At each end of a heavy robot arm's shoulder travel, a sacrificial stop stands on a flat cast lug and is struck end-on, 222 mm from the joint axis. It must bear the drive's peak of 14,000 N m without yielding, yet in an overrun take up 4 kJ within 43 mm of further travel while pushing on the lug with no more than 120 kN. The lug has one M8 thread, 15 mm deep, in the middle of a seat that leaves room for 36 mm diameter; a bought rubber-like buffer, 28 mm across with a 6 mm long stem for a 20 mm hole, goes on the struck end, and 800 stops are needed a year for a painted machine indoors.

The drive pushes with 14,000 / 0.222 = 63 kN. A tube suits both demands, since it is stiff up to yield and then folds at a fairly steady force. The buffer sets 28 mm outside and a 20 bore, so the wall is 4 mm and the section 302 mm². S235 in 30 mm bar is sure to bear 225 MPa, so the tube bears 68 kN before yielding.

I expect folding at about 110 kN, to be confirmed by crushing samples. Then 4 kJ takes 4,000 / 110 = 36 mm, inside the 43 allowed. A length of 70 mm leaves room for the folded metal. A harder steel would push too hard on the lug.

One end keeps a 4 mm floor with a 9 mm hole. The M8 screw goes in through the open mouth, its head inside the tube, and the buffer then closes it. The tube is turned and drilled from 30 mm bar, and painted.

The part in CadQuery (millimetres):

```python
"""J2 crush tube."""

import cadquery as cq

EDGE = 0.5
CLEARANCE = 9  # M8
CRUSH_D = 28
CRUSH_WALL = 4
CRUSH_LENGTH = 70

result = (
    cq.Workplane("XY")
    .circle(CRUSH_D / 2)
    .extrude(CRUSH_LENGTH)
    .faces(">Z")
    .workplane()
    .hole(CRUSH_D - 2 * CRUSH_WALL, CRUSH_LENGTH - CRUSH_WALL)
    .faces("<Z or >Z")
    .edges()
    .chamfer(EDGE)
    .faces(">Z")
    .workplane()
    .hole(CLEARANCE)
)
```
